Design the upright fin that keeps a small RC delta pointing forward; the customer plugs it in by hand, without tools or glue, and takes it off for the carton. Measured from the front of its seat on the foam tail, the seat falls 15 mm over 117.5 mm going aft. The tail has a slot from 28 to 54 mm aft, 4.7 mm wide at the top and 4.5 at the bottom, its floor 14.5 mm below the seat's front, and two 3 x 1 mm magnets flush in the seat at 12.5 and 72.5 mm. In a 70 km/h sideslip the air pushes sideways with about 0.4 N. It should weigh under 2 g and bend, not snap, when the aircraft tips over; 20,000 a year.

A fin that must bend and weigh under 2 g suits expanded polypropylene of 28 g/l. Bead moulding gives a tapered section and the tab in one piece, about 1 g, where cut sheet would be one thickness throughout.

It rises to 73.5 mm above the seat's front and leans aft to a 37 mm tip. The thickness falls from about 8 mm at the root to 4 at the top. The trailing edge stays 2.8 mm blunt and the root's sharp front point is cut back 2.5 mm, because beads would not fill them.

The tab is 25 mm long and 4.8 thick, so the narrowing slot pinches it. The side load acts about 31 mm above the tab: 0.4 × 31 = 12 N mm, or 12 / (25 × 4.8² / 6) = 0.13 MPa in the tab. Foam of this density tears at about 0.4 MPa, so the tab holds three times over. Two pockets in the root take 3 x 1 magnets facing those in the tail; they stop the fin from working upward.

CAD program (FreeCAD, mm):

```python
"""Fin. X runs aft and z up from the root of the wing's leading edge; the front of the seat is at x = 284.5, z = 17.5."""

import math
import FreeCAD as App
import Part
from FreeCAD import Vector

DRAFT = 1.5  # of the foam mouldings
GLUE = 0.05  # bond line
AIRFOIL = [(0, 0), (0.002, 0.8), (0.25, 1.5), (0.6, 0.85), (1, 0)]  # control points: share of the chord, share of the bulge
TAIL_X = 402
FIN_MAGNET_D = 3
FIN_MAGNET_T = 1
FIN_ROOT, FIN_HEEL = (284.5, 17.5), (TAIL_X, 2.5)  # x, z: the ends of the seat
FIN_TIP_X, FIN_TOP, FIN_TOP_R = (410, 447), 91, 0.6
FIN_T, FIN_EDGE = (9, 4), 2.8  # a blunt trailing edge, so that beads fill it
FIN_BLUNT = 2.5  # off the point of its root, which beads would not fill
FIN_TAB = (313, 338, 4.8, 3.5)  # from x, to x, thickness, underside
FIN_MAGNET_X = (297, 357)


def tan(degrees):
    return math.tan(math.radians(degrees))


def between(ends, share):
    return ends[0] + (ends[1] - ends[0]) * share


def seat_z(x):
    return between((FIN_ROOT[1], FIN_HEEL[1]), (x - FIN_ROOT[0]) / (FIN_HEEL[0] - FIN_ROOT[0]))


def pin(x, y, z0, z1, d, draft=DRAFT):
    """A round pocket that is d across at z1 and widens toward z0, below it."""
    return Part.makeCone(d / 2 + (z1 - z0) * tan(draft), d / 2, z1 - z0, Vector(x, y, z0))


def airfoil(nose, end, bulge):
    return [(between((nose[0], end[0]), s), between((nose[1], end[1]), s) + bulge * f) for s, f in AIRFOIL]


def bezier(points):
    curve = Part.BezierCurve()
    curve.setPoles(points)
    return curve.toShape()


def polygon(points):
    return Part.makePolygon(points + points[:1])


def inset(points, distance):
    """The corners of a convex polygon whose sides have moved inward."""
    corners = []
    for i, p in enumerate(points):
        u = (p - points[i - 1]).normalize()
        v = (points[(i + 1) % len(points)] - p).normalize()
        corners.append(p + (v - u) * (distance / u.cross(v).Length))
    return corners


def fin_body():
    sections = []
    for z, thick in zip((0, FIN_TOP), FIN_T):
        nose = between((FIN_ROOT[0], FIN_TIP_X[0]), (z - FIN_ROOT[1]) / (FIN_TOP - FIN_ROOT[1]))
        heel = between((FIN_HEEL[0], FIN_TIP_X[1]), (z - FIN_HEEL[1]) / (FIN_TOP - FIN_HEEL[1]))
        flank = airfoil((nose, 0), (heel - 0.1, FIN_EDGE / 2), thick / 2 - FIN_EDGE / 6)
        upper = [Vector(x, y, z) for x, y in flank]
        lower = [Vector(x, -y, z) for x, y in reversed(flank)]
        end = Vector(heel, 0, z)
        sections.append(Part.Wire([
            bezier(upper),
            Part.makeLine(upper[-1], end),
            Part.makeLine(end, lower[0]),
            bezier(lower),
        ]))
    fin = Part.makeLoft(sections, True, True)
    rim = [e for e in fin.Edges if e.BoundBox.ZMin > FIN_TOP - 0.01 and e.Length > FIN_EDGE]
    fin = fin.makeFillet(FIN_TOP_R, rim)

    # all below the seat
    x0, x1 = FIN_ROOT[0] - 50, FIN_HEEL[0] + 8
    y = -FIN_T[0]
    below = polygon([Vector(x0, y, -5), Vector(x1, y, -5), Vector(x1, y, seat_z(x1)), Vector(x0, y, seat_z(x0))])
    fin = fin.cut(Part.Face(below).extrude(Vector(0, 2 * FIN_T[0], 0)))

    x = FIN_ROOT[0] + FIN_BLUNT
    point = polygon([
        Vector(x, 0, 0),
        Vector(x + 1.5, FIN_T[0] / 2, 0),
        Vector(FIN_ROOT[0] - 1, FIN_T[0] / 2, 0),
        Vector(FIN_ROOT[0] - 1, -FIN_T[0] / 2, 0),
        Vector(x + 1.5, -FIN_T[0] / 2, 0),
    ])
    fin = fin.cut(Part.Face(point).extrude(Vector(0, 0, FIN_TOP)))

    # the tab
    x0, x1, thick, under = FIN_TAB
    middle = [
        Vector(x0, 0, seat_z(x0) + 1),
        Vector(x0 + 1.5, 0, under),
        Vector(x1 - 1.5, 0, under),
        Vector(x1, 0, seat_z(x1) + 1),
    ]
    side = inset(middle, thick / 2 * tan(DRAFT))
    out = Vector(0, thick / 2, 0)
    tab = Part.makeLoft([polygon([p - out for p in side]), polygon(middle), polygon([p + out for p in side])], True, True)
    return fin.fuse(tab)


def fin_pockets(reach=2):
    return [pin(x, 0, seat_z(x) - reach, seat_z(x) + FIN_MAGNET_T, FIN_MAGNET_D + GLUE, 0.6) for x in FIN_MAGNET_X]


def make_fin():
    return fin_body().cut(fin_pockets())


result = make_fin()
Part.show(result)
```
